This is the fixed housing of a 40 mm server fan, 500,000 a year; it guides the air and carries the motor in the middle of it. Heights are from the outlet face: it fits a 40.5 × 40.5 × 28.5 mm bay with M3 fixings on a 32 mm square, and a 36.2 mm impeller turns below 27.3 mm, its blades ending at 10.1 and its 24.6 mm hub at 9.3. It holds an 8 mm brass bearing tube on the axis from 2.5 up, a 21.6 mm circuit board resting at 6.8 with a 5 mm tab out to 12 mm radius at 172°, a 13.2 mm sealing film, and two 1.3 mm stator pegs at 7.9 mm radius, 95° and 249°, fastened at 2.0. A 4 mm clip slides sideways onto the shaft at 1.8, four 1.1 mm leads pass from board to inlet side clear of the blades, torque is 10 mN·m, air reaches 40 °C and plastics must be V-0.

The bore is 37 mm at its throat, which leaves the blades 0.4 mm. It widens by 0.6° draft and flares at both ends.

PBT-GF30 V0 is stiff and meets the flame rating. At this volume it is injection moulded with the tube as an insert. Cavity and core meet along the vanes, and four slides form the hollow sides between the flanges.

Seven vanes about 0.8 mm thick carry the motor base and straighten the air. The base grips the tube over 4.3 mm with a 1.7 mm wall, whose top is the board's seat. A notch in its rim takes the board's tab.

From the outlet side, a 9 mm recess with a relief to 5.9 mm radius lets the clip start beside the shaft. Two wells take the pegs' heads, and a 0.25 mm step takes the film.

The leads leave through a notch, are pinched in a roofed groove on one vane, and climb one side behind a finger in each flange.

CAD program (CadQuery, mm):

```python
"""Frame."""

import cadquery as cq
from math import cos, radians, sin, tan

SIDE, HEIGHT, CORNER_R, FLANGE, RIM = 40, 28, 3.7, 4, 0.9
HOLE_PITCH, HOLE_D, SINK_D, SINK_DEPTH = 32, 3.4, 4.8, 0.5  # fan 40 pattern, for M3 screws
BOSS_R, BOSS_BLEND, SEAM, LAND_W = 2.7, 0.8, 0.1, 13  # the sides stand back from the flanges by the seam, but for the rating label's land
EJECTOR_AT, EJECTOR_D, EJECTOR_DEPTH = (13.6, 19), 1.2, 0.1
DRAFT, SHUT_OFF = 0.6, 3
BORE_R, THROAT_Z, MOUTH_R = 18.5, 12.5, 22.2
BELL = [(18.6, 22.5), (18.7, 24), (18.9, 25.3)]  # r, z of the arc from bore to inlet flare
DUCT_R, DUCT_FOOT_R = 21, 24
CHANNEL_X, CHANNEL_R, WINDOW_Z = 9, 19.7, 5.8
SLOT_X, SLOT_W = 12.3, 1.3
ARROW = [(-2, -0.5), (0.2, -0.5), (0.2, -1.2), (2, 0), (0.2, 1.2), (0.2, 0.5), (-2, 0.5)]
ARROWS, ARROW_HIGH = [(-9.4, 21.3, 0), (-9.8, 17, -90)], 0.25  # y, z, heading
VANES, VANE_AT, VANE_T, VANE_ROOT = 7, -31, 0.8, 0.3
VANE_ARC = [(2, 5), (12, 6.25), (24, 4.7)]
VANE_LEAN = [(0, 0), (4, 1.3), (8, 3.5), (THROAT_Z, 7)]  # z, lean against the swirl
BASE_FLAT_R, BASE_R, BASE_CONE_Z, BASE_TOP, BASE_WALL = 6.9, 12.3, 4, 8, 1.2
SEAT_R, SEAT_TOP = 5.7, 6.8  # the seat grips the bearing tube and carries the board
CLIP_ROOM_R = 4.5
RELIEF_R = 5.9
RELIEF_W = 4.4
LEAD_AT, VENT_AT, NOTCH_W, NOTCH_Z = 326, 172, 5.6, 4.4
GRIP_R, GRIP_Z, GRIP_W = 14, 3.2, 2  # a roofed groove on the back of one vane pinches the leads and keeps them from the blades
WELL_D, WELL_Z, PAD_W, PAD_TOP = 2.5, 2, 5.4, 3.4
SEAL_T = 0.25
SEAL_SEAT_R = 7.3
HUB_DRAFT = 0.8
TUBE_Z = 2.5
TUBE_D = 8
POLE_AT = 82
POST_R = 7.9
PEG_AT = (13, 167)
PEG_HOLE = 1.5
LEAD_D = 1.1
HALF, SLOPE, HUB_SLOPE, SHUT_SLOPE = SIDE / 2, tan(radians(DRAFT)), tan(radians(HUB_DRAFT)), tan(radians(SHUT_OFF))
RELIEF_AT = POLE_AT + PEG_AT[0]


def polar(r, angle):
    return r * cos(radians(angle)), r * sin(radians(angle))


def about_z(body, angle):
    return body.rotate((0, 0, 0), (0, 0, 1), angle)


def bore_r(z):
    return BORE_R + (z - THROAT_Z) * (BELL[0][0] - BORE_R) / (BELL[0][1] - THROAT_Z)


def turned(*points):
    """A solid of revolution from its r, z outline."""
    return cq.Workplane("XZ").polyline(points).close().revolve(360, (0, 0, 0), (0, 1, 0))


def mouth():
    """The square opening of a flange, less the four screw bosses, drafted from z = 0."""
    boss = cq.Solid.makeCone(BOSS_R, BOSS_R + HEIGHT * SLOPE, HEIGHT)
    bosses = cq.Workplane().rarray(HOLE_PITCH, HOLE_PITCH, 2, 2).eachpoint(lambda loc: boss.moved(loc))
    return cq.Workplane().rect(SIDE - 2 * RIM, SIDE - 2 * RIM).extrude(HEIGHT, taper=DRAFT).cut(bosses)


def vane_slabs(front, back):
    """A slab at each vane between two surfaces, each given as its offset from the vane's arc for a height and lean."""
    sections = []
    for z, lean in VANE_LEAN:
        a, b = ([(x, y + side(z, lean)) for x, y in VANE_ARC] for side in (front, back))
        sections.append(
            cq.Workplane(origin=(0, 0, z))
            .moveTo(*a[0]).threePointArc(a[1], a[2])
            .lineTo(*b[2]).threePointArc(b[1], b[0])
            .close().val()
        )
    slab = cq.Solid.makeLoft(sections)
    return cq.Workplane().polarArray(0, VANE_AT, 360, VANES).eachpoint(lambda loc: slab.moved(loc))


def outlet():
    """The flared room between duct and motor base, in seven bays; the last vane carries the roof and cheek of the leads' groove."""
    def back(z, lean=0):
        return VANE_T / 2 + VANE_ROOT + z * SHUT_SLOPE
    groove = back(WINDOW_Z - LEAD_D) + GRIP_W
    below_window = cq.Workplane().box(2 * SIDE, 2 * SIDE, WINDOW_Z, centered=(True, True, False))
    leads = (
        vane_slabs(lambda z, lean: -VANE_T, lambda z, lean: groove + (WINDOW_Z - z) * SLOPE)
        .last()
        .intersect(below_window)
    )
    grip = (
        vane_slabs(lambda z, lean: 0, lambda z, lean: groove + VANE_T + (z - GRIP_Z) * SHUT_SLOPE)
        .last()
        .intersect(turned((GRIP_R, GRIP_Z), (HALF + 3, GRIP_Z), (HALF + 3, HEIGHT), (GRIP_R - HEIGHT * SHUT_SLOPE, HEIGHT)))
        .cut(leads)
    )
    return (
        turned((BASE_FLAT_R, 0), (MOUTH_R, 0), (BORE_R, THROAT_Z), (BASE_R, THROAT_Z), (BASE_R - 0.1, BASE_CONE_Z))
        .intersect(mouth())
        .cut(vane_slabs(lambda z, lean: -VANE_T / 2 - lean, back))
        .cut(grip)
    )


def inlet():
    """The flared mouth and the bore, which runs down over the backs of the vanes."""
    return (
        cq.Workplane("XZ")
        .polyline([BELL[2], (MOUTH_R, HEIGHT), (0, HEIGHT), (0, BASE_TOP), (BASE_R, BASE_TOP),
                   (BASE_R + BASE_TOP * SLOPE, 0), (bore_r(0), 0), BELL[0]])
        .threePointArc(BELL[1], BELL[2])
        .close()
        .revolve(360, (0, 0, 0), (0, 1, 0))
        .intersect(mouth().mirror("XY", (0, 0, HEIGHT / 2)))
        .faces("%CONE").filter(lambda face: face.Area() < BOSS_R ** 2 * 2)
        .edges("%BSPLINE").fillet(BOSS_BLEND)
        .cut(vane_slabs(lambda z, lean: -VANE_T - lean, lambda z, lean: VANE_T / 2 - 0.92 * lean))
        .cut(vane_slabs(lambda z, lean: z * HUB_SLOPE, lambda z, lean: GRIP_W + 3 * VANE_T).last())  # spares the leads' groove
        .union(turned((0, BASE_TOP), (bore_r(BASE_TOP), BASE_TOP), (bore_r(THROAT_Z + 1), THROAT_Z + 1), (0, THROAT_Z + 1)))
    )


def pockets():
    """The hollows between flanges, corner columns and duct, with the two arrows standing in one."""
    between = (
        cq.Workplane("YZ")
        .polyline([(SEAM - HALF, FLANGE), (0, FLANGE + HALF * SLOPE), (0, HEIGHT - FLANGE - HALF * SLOPE), (SEAM - HALF, HEIGHT - FLANGE)])
        .close()
        .extrude(HALF, both=True)
    )
    side = (
        cq.Workplane()
        .polyline([(CORNER_R - HALF, -HALF), (HALF - CORNER_R, -HALF), (0, -CORNER_R)])
        .close()
        .extrude(HEIGHT)
        .intersect(between)
        .cut(turned((0, 0), (DUCT_FOOT_R, 0), (DUCT_R, THROAT_Z), (DUCT_R, HEIGHT), (0, HEIGHT)))
    )
    arrow = cq.Workplane("YZ").polyline(ARROW).close().extrude(HALF - 2 * SEAM)
    skin = cq.Workplane().circle(DUCT_R + ARROW_HIGH).extrude(HEIGHT)

    core = cq.Workplane().rect(SIDE - 2 * SEAM, SIDE - 2 * SEAM).extrude(HEIGHT).edges("|Z").fillet(CORNER_R)
    land = cq.Workplane(origin=(0, -HALF, 0)).box(LAND_W, RIM, HEIGHT, centered=(True, False, False))
    room = (
        cq.Workplane(origin=(0, 0, FLANGE))
        .rect(SIDE + 1, SIDE + 1)
        .extrude(HEIGHT - 2 * FLANGE)
        .cut(core)
        .cut(land)
    )
    for i in range(4):
        room = room.union(about_z(side, 90 * i))
    for y, z, heading in ARROWS:
        room = room.cut(arrow.rotate((0, 0, 0), (1, 0, 0), heading).translate((0, y, z)).intersect(skin))
    return room


def channel():
    """The leads' way up the side: a notch behind a finger in each flange, a slot to lay them in, and a window from the outlet."""
    inner = -HALF + RIM
    slot = cq.Workplane(origin=(CHANNEL_X, -HALF, FLANGE)).box(SLOT_X - CHANNEL_X, RIM, HEIGHT - 2 * FLANGE, centered=False)
    return (
        cq.Workplane()
        .polyline([(CHANNEL_X, inner), (SLOT_X, inner), (SLOT_X, -HALF), (SLOT_X + SLOT_W, -HALF),
                   (SLOT_X + SLOT_W, -CORNER_R - SLOT_X - SLOT_W), (CHANNEL_X, -CORNER_R - CHANNEL_X)])
        .close()
        .extrude(HEIGHT)
        .cut(turned((0, 0), (BORE_R, 0), (BORE_R, WINDOW_Z), (CHANNEL_R, WINDOW_Z), (CHANNEL_R, HEIGHT), (0, HEIGHT)))
        .union(slot)
    )


def base_hollow():
    """The room under the board, with a notch for the leads, a vent, and a pad over each peg's well."""
    inside = BASE_R - BASE_WALL
    room = turned((0, SEAT_TOP), (SEAT_R, SEAT_TOP), (SEAT_R + 0.1, 1.6), (BASE_FLAT_R + 0.1, 1.6),
                  (inside - 0.05, BASE_CONE_Z + 0.6), (inside, BASE_TOP), (0, BASE_TOP))
    pad = cq.Workplane().box(BASE_R, PAD_W, PAD_TOP, centered=(False, True, False))
    for a in PEG_AT:
        room = room.cut(about_z(pad, POLE_AT + a))
    # the notch narrows downwards
    notch = (
        cq.Workplane()
        .rect(3 * BASE_WALL, NOTCH_W)
        .extrude(BASE_TOP - NOTCH_Z, taper=2)
        .rotate((0, 0, 0), (1, 0, 0), 180)
        .translate((inside, 0, BASE_TOP))
    )
    for a in (LEAD_AT, VENT_AT):
        room = room.union(about_z(notch, a))
    return room


def screw_holes():
    end = HOLE_D / 2 + (HEIGHT / 2 - SINK_DEPTH) * SLOPE
    hole = turned((0, 0), (SINK_D / 2, 0), (end, SINK_DEPTH), (HOLE_D / 2, HEIGHT / 2), (end, HEIGHT - SINK_DEPTH), (SINK_D / 2, HEIGHT), (0, HEIGHT)).val()
    return cq.Workplane().rarray(HOLE_PITCH, HOLE_PITCH, 2, 2).eachpoint(lambda loc: hole.moved(loc))


def ejector_marks():
    a, b = EJECTOR_AT
    places = [(i * x, j * y) for x, y in ((a, b), (b, a)) for i in (1, -1) for j in (1, -1)]
    return (
        cq.Workplane(origin=(0, 0, HEIGHT))
        .pushPoints([xy for xy in places if xy != (a, -b)])
        .circle(EJECTOR_D / 2)
        .extrude(-EJECTOR_DEPTH)
    )


def rear_recesses():
    """The seal's seat, the room for the clip with its relief, and the two wells in which the pegs are staked."""
    relief = (
        cq.Workplane()
        .box(RELIEF_R, RELIEF_W, TUBE_Z, centered=(False, True, False))
        .edges("|Z").fillet(RELIEF_W / 2 - 0.2)
    )
    pegs = [polar(POST_R, POLE_AT + a) for a in PEG_AT]
    return (
        cq.Workplane()
        .circle(SEAL_SEAT_R).extrude(SEAL_T)
        .moveTo(0, 0).circle(CLIP_ROOM_R).extrude(TUBE_Z)
        .union(about_z(relief, RELIEF_AT))
        .pushPoints(pegs).circle(WELL_D / 2).extrude(WELL_Z)
        .pushPoints(pegs).circle(PEG_HOLE / 2).extrude(PAD_TOP)
    )


def frame_block():
    return cq.Workplane().rect(SIDE, SIDE).extrude(HEIGHT).edges("|Z").fillet(CORNER_R)


frame = frame_block()
for room in (outlet(), inlet(), pockets(), channel(), base_hollow(), screw_holes(), ejector_marks(), rear_recesses()):
    frame = frame.cut(room)
frame = frame.cut(cq.Workplane().circle(TUBE_D / 2).extrude(SEAT_TOP))

result = frame
```
